This frame carries a centrifuge's lid lock and closes the back of the front panel above the deck, 314 mm wide inside. Datum: middle of the lock shaft; x right, y rearwards, z up, mm.

- Shaft, Ø8, turning by 22°. Hooks 3 thick, inner faces at x ±131.5 behind 3 mm spacers, reach into the lid at z 32 to 40. They are slipped on sideways. The lid pulls each up with 31 N.
- Right: gearmotor, axis at y 20, z −26. Left: switch at y 14, z −22, and spring post at y 31, z −55.
- Chassis floor at z −140: M4 at (±70, −36.5). Deck's underside at z 22.5: M4 at (±90, 4.5).
- Panel bosses, M4, facing 32° below the horizontal: x ±95 at y −47, z −70 and y −20, z −26.
- Lid's front at y −6; panel's back edge at y −7.5. Lid switch, 12 × 8, at x −116, z 35.5.
- Control board, in front of the frame: its four plugs go in through the frame, square to the bosses' plane, at x −59 to −6, z −41 to −29. Three of their cables are tied to the frame.

A sensor in front of the frame must detect a magnet in the lid through it. 3,000 a year.

Shaft, gearmotor, switches and panel must keep their places relative to each other, so one bent sheet holds them all. It is 2 mm thick and laser cut. Ordinary steel would screen the lid's magnet from the sensor; 304 stainless lets its field through.

From a foot on the chassis the sheet rises, then leans back at 32° to meet the panel's bosses squarely, and ends upright behind the panel. There it widens to 312 mm and closes the panel's back.

Two ears are bent rearwards and carry the shaft in 8.2 mm holes, just inside the hooks. They end 0.5 mm under the deck. If the lid is pulled hard, the deck stops them, and the bends don't take the load alone.

The shaft's holes can't be laser cut to size: their edges lie 1.4 mm from the ears' bends, and bending would pull them out of round. So they are cut at 6 mm, which leaves 2.5 mm to the bends, and drilled to 8.2 mm, in line, after bending; the drill takes away what bending has distorted. The model shows the finished frame, with 8.2 mm; for the laser's file, PIVOT_HOLE must be set to 6.

Each hook passes through a window 8 mm wide. That leaves 4 mm outside the hook, enough to slip it on its shaft.

Two tabs screw to the deck, with 2 mm reliefs beside them. Together with the foot's screws they hold the frame; once these are out, panel and lock come away forwards as one unit.

The model, in build123d:

```python
"""Lock frame. Stainless, so that the lid's magnet reaches the sensor on the control board.

The brief's datum, the middle of the lock shaft, lies at (0, -157.5, 182) here.
"""

import math
from functools import cache
from build123d import *

HALF = 160
JOINT_Y = -165
BASE_TOP = 42
DECK = 206
SHOULDER = 236
CROWN = 6
WALL = 3
PLATE_T = 2
HOUSING_T = 1.5
DECK_SCREWS, DECK_TAB = [(x, -153) for x in (-90, 90)], (24, 19)
FRAME_SCREWS = [(x, -194) for x in (-70, 70)]
FRAME_TIES = [(-85, 5, 0), (70, 5, 0), (-50, -14, 90)]
M3_CLEAR, M4_CLEAR, M3_CLINCH, M4_CLINCH = 3.4, 4.5, 4.2, 5.4
PIVOT_HOLE = 8.2  # laser cut at 6, and drilled in line after bending
LINER_T = 1.2
LINER_Z = 211
LINER_EAR = 156
HOOK_X, LATCH_SLOT, STRIKER = 133, (5, 12), (20, 16, 2)
SLOPE = 32
FACE = Plane((0, -231, 153), x_dir=(1, 0, 0), z_dir=(0, -math.cos(math.radians(SLOPE)), math.sin(math.radians(SLOPE))))
PANEL_SCREWS, FRAME_DEPTH = [(x, u) for x in (-95, 95) for u in (-21, 31)], -44
LOCK_Y = -157.5
LOCK_Z = 182
FRAME_HALF, FRAME_FRONT, FRAME_FOOT, EAR_X, EAR_ROOT = 122, -210, -185, 128.3, (176, 195.5)
FRAME_WINDOW = [(-29, 19), (74, 38)]
HOOK_T = 3
NOSE = LINER_Z + LINER_T + STRIKER[2] - LOCK_Z
CAM_AT = (20, -26)
GEARBOX_SCREWS = [(y, z) for y in (-9, 9) for z in (9, -24)]
SWITCH_AT = (14, -22)
SWITCH_SCREWS = [(-4.75, -2.5), (4.75, -2.5)]
ANCHOR_AT = (31, -55)
LID_SWITCH_AT = (-116, 217.5)
LID_SWITCH = (12, 8, 16)


def across(x):
    """The plane across the product at x, drawn in y and z."""
    return Plane.YZ.offset(x)


def facing(y):
    """The plane at y that faces the user, drawn in x and z."""
    return Plane.XZ.offset(-y)


def folded(points, t, r):
    """The section of a sheet whose middle runs through the points, with an inner bend radius r."""
    with BuildSketch(mode=Mode.PRIVATE) as section:
        with BuildLine():
            FilletPolyline(points, radius=r + t / 2)
        trace(line_width=t)
    return section.sketch


def outline(points, radii=None):
    """A closed polygon; radii: {corner's number: radius}."""
    with BuildSketch(mode=Mode.PRIVATE) as shape:
        with BuildLine():
            Polyline(points, close=True)
        make_face()
        for k, r in (radii or {}).items():
            fillet(shape.vertices().sort_by_distance((*points[k], 0))[0], r)
    face = shape.face()
    return face if face.normal_at().Z > 0 else -face


def bore(plane, places, d, depth):
    """Round holes from a plane, along its normal."""
    with BuildPart(mode=Mode.PRIVATE) as holes:
        with BuildSketch(plane):
            with Locations(*places):
                Circle(d / 2)
        extrude(amount=depth)
    return holes.part


def beside(at, places):
    return [(at[0] + a, at[1] + b) for a, b in places]


@cache
def under_crown(inset):
    """All that lies under the arched top of lid and panel."""
    r = (HALF**2 + CROWN**2) / (2 * CROWN)
    with BuildPart(mode=Mode.PRIVATE) as part:
        with BuildSketch(Plane.XZ):
            with Locations((0, SHOULDER + CROWN - r)):
                Circle(r - inset)
            Rectangle(2 * HALF + 20, 600, mode=Mode.INTERSECT)
        extrude(amount=300, both=True)
    return part.part


def tie_slots():
    """Two slots leave a bar, round which a cable tie goes."""
    with BuildSketch(mode=Mode.PRIVATE) as slots:
        with GridLocations(0, 7, 1, 2):
            SlotOverall(7, 3)
    return slots.sketch


t, rear = PLATE_T, JOINT_Y - PLATE_T / 2
on_slope = FACE.from_local_coords((0, 0, FRAME_DEPTH - t / 2))
slope = [(y, on_slope.Z + (y - on_slope.Y) / math.tan(math.radians(SLOPE))) for y in (FRAME_FRONT + t / 2, rear)]
pivot = (LOCK_Y, LOCK_Z)
under = DECK - HOUSING_T
ear_front, ear_top, low = JOINT_Y + 3.5 - LOCK_Y, under - 0.5 - LOCK_Z, ANCHOR_AT[1] - 7  # the deck backs the ears against the hooks' pull
with BuildPart() as frame:
    with BuildSketch(Plane.YZ):
        add(folded([(FRAME_FOOT, BASE_TOP + t / 2), (slope[0][0], BASE_TOP + t / 2), *slope, (rear, SHOULDER)], t, t))
    extrude(amount=FRAME_HALF, both=True)
    with BuildSketch(facing(JOINT_Y)):  # closes the back of the panel
        with Locations((0, DECK + 1)):
            Rectangle(2 * LINER_EAR, 40, align=(Align.CENTER, Align.MIN))
        with Locations(*[(side * (HOOK_X + HOOK_T / 2), LOCK_Z + NOSE + 4) for side in (-1, 1)]):  # wide enough to slip a hook on its shaft
            RectangleRounded(LATCH_SLOT[0] + HOOK_T, 12.4, 1, mode=Mode.SUBTRACT)
    extrude(amount=t)
    add(under_crown(WALL + 0.4), mode=Mode.INTERSECT)
    with BuildSketch(facing(JOINT_Y)):
        with Locations(LID_SWITCH_AT):
            Rectangle(*LID_SWITCH[:2])
        with Locations(*[(x, under + t) for x, y in DECK_SCREWS]):
            Rectangle(DECK_TAB[0] + 2 * t, DECK_TAB[1] + 3 * t, align=(Align.CENTER, Align.MAX))
    extrude(amount=t, mode=Mode.SUBTRACT)
    for x, y in DECK_SCREWS:  # two tabs are screwed under the deck; without these screws and those of its foot, the front comes off forward
        with BuildSketch(across(x)):
            add(folded([(rear, under + 2 * t), (rear, under - t / 2), (JOINT_Y + DECK_TAB[1], under - t / 2)], t, t))
        extrude(amount=DECK_TAB[0] / 2, both=True)
    for side in (-1, 1):  # the left ear carries switch and spring, the right one the gearmotor
        x = side * (EAR_X - t / 2)
        with BuildSketch(Plane.XY.offset(EAR_ROOT[0])):
            add(folded([(side * (FRAME_HALF - t), rear), (x, rear), (x, LOCK_Y)], t, t))
        extrude(amount=EAR_ROOT[1] - EAR_ROOT[0])
        with BuildSketch(across(x)):
            add(outline(beside(pivot, [(ear_front, low), (38, low), (38, -5), (12, ear_top), (ear_front, ear_top)]), dict.fromkeys(range(5), 3)))
        extrude(amount=t / 2, both=True)
    cam, switch = beside(pivot, [CAM_AT, SWITCH_AT])
    for plane, places, d, depth in (
            (across(-HALF), [pivot], PIVOT_HOLE, 2 * HALF), (across(EAR_X), [cam], 9, -t), (across(EAR_X), beside(cam, GEARBOX_SCREWS), M3_CLEAR, -t),
            (across(-EAR_X), beside(switch, SWITCH_SCREWS), 2, t), (across(-EAR_X), beside(pivot, [ANCHOR_AT]), M3_CLINCH, t),
            (FACE.offset(FRAME_DEPTH), PANEL_SCREWS, M4_CLEAR, -t), (Plane.XY.offset(BASE_TOP), FRAME_SCREWS, M4_CLINCH, t),
            (Plane.XY.offset(under), DECK_SCREWS, M4_CLINCH, -t)):
        add(bore(plane, places, d, depth), mode=Mode.SUBTRACT)
    with BuildSketch(FACE.offset(FRAME_DEPTH)):  # for the control board's plugs
        with Locations(FRAME_WINDOW[0]):
            RectangleRounded(*FRAME_WINDOW[1], 8)
        with Locations(*[Pos(x, u) * Rot(Z=turn) for x, u, turn in FRAME_TIES]):
            add(tie_slots())
    extrude(amount=-t, mode=Mode.SUBTRACT)

result = frame.part
```
